- Takes the nut of a machine's power plug and keeps the contact insert in the motor's connector barrel.
- Datum: the barrel's end face, about 55 mm across.
- Barrel: internal thread M50 x 1, 10 deep, then a relief down to 13.
- Insert: its collar, 47.9 across, ends 12.2 behind the face and may have at most 0.3 of end play. Its shroud, 43.8 across, stands 13.5 in front of the face.
- Plug: nut M58 x 2. Its shell needs a 50 mm bore, 11 deep, round the shroud.
- The nut must not unscrew this part, and it must come out for repair.
- Coolant spray; plugged and unplugged by hand.
- 4,000 a year.

Two coaxial threads and two bores make this a lathe part. I turn it from 6061-T6.

- The front is 14 mm long with the M58 x 2 thread, so it ends 0.5 beyond the shroud and guards it. The 50 mm bore stops at a step 3 from the shoulder, which gives the plug its 11 mm.
- The M50 x 1 spigot is 12 long. With the shoulder tight on the barrel, its end leaves the insert 0.2 of play, so the insert is held but not crushed.
- The 44 mm rear bore passes the shroud and still covers the collar's edge.
- A relief 2.5 wide and 47.7 across lets the thread run out before the shoulder. It leaves 1.85 of wall.
- Two notches in the inner step take a peg spanner for repair. The plug's nut never touches them. Their flanks, 2.8 x 2 each at a radius of 23.4, yield at about 70 N m, but a medium thread lock (10 N/mm²) all round the 7.5 of engaged thread would hold near 300. So the thread gets a low-strength lock (4 N/mm²), only enough to wet a quarter of it. That holds about 30 N m, more than a hand on the nut gives. Tightened to 20 N m, the sleeve then comes loose at 50 at the most, which the notches stand.

The part in OpenSCAD (millimetres):

```openscad
// Coupling sleeve. The plug's nut runs on it: M58 x 2. Screwed into the barrel against its shoulder, it shuts the insert in.

$fn = 96;
eps = 0.01;

LEAD_IN = 0.5;
SLEEVE_D = 58;
SLEEVE_L = 14;
SLEEVE_THREAD = [50, 1];  // DIN 13-5, into the barrel, with thread lock: the insert's O-ring passes inside its crests
SLEEVE_SEAT_L = 12;
SLEEVE_RELIEF = [47.7, 2.5];  // diameter, width
SLEEVE_PEGS = [22.8, 4, 2];  // two notches for a peg spanner: radius, width, depth
SLEEVE_BORES = [44, 50];
SLEEVE_STEP = 3;
SLEEVE_CHAMFER = 1.3;

outer = SLEEVE_D / 2;
thread = SLEEVE_THREAD[0] / 2;
rear = SLEEVE_BORES[0] / 2;
front = SLEEVE_BORES[1] / 2;
relief = SLEEVE_RELIEF[0] / 2;
relief_w = SLEEVE_RELIEF[1];
peg_r = SLEEVE_PEGS[0];
peg_w = SLEEVE_PEGS[1];
peg_depth = SLEEVE_PEGS[2];

// A slot along x, centred on the origin.
module slot(centres, width) {
    hull()
        for (x = [-centres / 2, centres / 2])
            translate([x, 0]) circle(d = width);
}

module sleeve() {
    difference() {
        rotate_extrude()
            polygon([
                [rear + LEAD_IN, -SLEEVE_SEAT_L],
                [thread - 1, -SLEEVE_SEAT_L],
                [thread, 1 - SLEEVE_SEAT_L],
                [thread, -relief_w],
                [relief, -relief_w],
                [relief, 0],
                [outer - SLEEVE_CHAMFER, 0],
                [outer, SLEEVE_CHAMFER],
                [outer, SLEEVE_L - SLEEVE_CHAMFER],
                [outer - SLEEVE_CHAMFER, SLEEVE_L],
                [front + LEAD_IN, SLEEVE_L],
                [front, SLEEVE_L - LEAD_IN],
                [front, SLEEVE_STEP],
                [rear, SLEEVE_STEP],
                [rear, LEAD_IN - SLEEVE_SEAT_L]
            ]);
        translate([0, 0, SLEEVE_STEP - peg_depth])
            linear_extrude(peg_depth + eps)
                slot(2 * peg_r, peg_w);
    }
}

sleeve();
```
